In an arm brace, a 4 mm rod slides and turns through a nylon post, and this part guides it in two plain bushes, each 5.5 mm outside and 4 mm long. Taking the post's elbow-side face as datum, the post has a 9.95 mm bore running 16 mm in; on the other side of the datum, the hinge piece that moves with the rod has an 8.6 mm recess whose floor comes as near as 7 mm, where it must stop against this part. A clamping plug of 6.96 mm diameter crosses the rod's axis 8 mm inside the post and must float freely, while a 6.5 mm tip on the rod ends the outward travel; the rod brings up to 3.1 N m of bending together with a 35 N side load, and three guides are built a year.

The bending becomes a pair of forces on the bushes, so they should lie as far apart as the room allows. I use the hinge's recess: an 8 mm nose reaches 7 mm out of the post. With 16 mm in the post and a 1 mm flange, the part is 24 mm long and the bush centres are 20 mm apart. The nearer bush then takes 3.1 N m/20 mm plus the 35 N, about 190 N.

That force acts 5 mm from the nose's root. On an 8 mm tube with a 5.5 mm bore it gives about 24 MPa, which is easy for aluminium 6061-T6.

The part is turned, and one reamed bore runs right through, so both bushes share an axis. The 10 mm body is a 0.05 mm press in the nylon, and the 12 mm flange sets its depth. A 7 mm cross hole, drilled and reamed 15 mm from the nose's end, guides the plug between the bushes with 0.04 mm of play.

The model, in CadQuery:

```python
"""Bush carrier. Pressed into the post up to its flange. One reamed bore holds a plain bush at each end; the nose reaches into the wing, the hinge piece that moves with the rod, so that
the two lie far enough apart to take the rod's tilt. The cross hole between them guides the clamping plug. Z = 0 is the end of the nose."""

import cadquery as cq

BUSH_D = 5.5
EDGE = 0.3
LEAD_IN = 0.4
WING_END = 29.3
POST_L = 16
POST_GAP = 0.5
POST_X = WING_END + POST_GAP + POST_L / 2
CARRIER_D, CARRIER_NOSE_D, CARRIER_NOSE, CARRIER_FLANGE_D, CARRIER_FLANGE_T = 10, 8, 7, 12, 1
CARRIER_L = CARRIER_NOSE + POST_L + CARRIER_FLANGE_T
CARRIER_X = POST_X - POST_L / 2 - CARRIER_NOSE
CLAMP_SEAT_D = 7


def turned(points):
    """Half section through (radius, z) points, revolved about Z."""
    return cq.Workplane("XZ").polyline(points).close().revolve(360, (0, 0, 0), (0, 1, 0))


bore, nose, body, flange = BUSH_D / 2, CARRIER_NOSE_D / 2, CARRIER_D / 2, CARRIER_FLANGE_D / 2
shoulder = CARRIER_NOSE + POST_L
carrier = turned([(bore, EDGE), (bore + EDGE, 0), (nose - EDGE, 0), (nose, EDGE), (nose, CARRIER_NOSE), (body - LEAD_IN, CARRIER_NOSE),
                  (body, CARRIER_NOSE + LEAD_IN), (body, shoulder), (flange, shoulder), (flange, CARRIER_L - EDGE), (flange - EDGE, CARRIER_L),
                  (bore + EDGE, CARRIER_L), (bore, CARRIER_L - EDGE)])
clamp_seat = cq.Workplane("XZ", origin=(0, 0, POST_X - CARRIER_X)).circle(CLAMP_SEAT_D / 2).extrude(CARRIER_D, both=True)

result = carrier.cut(clamp_seat)
```
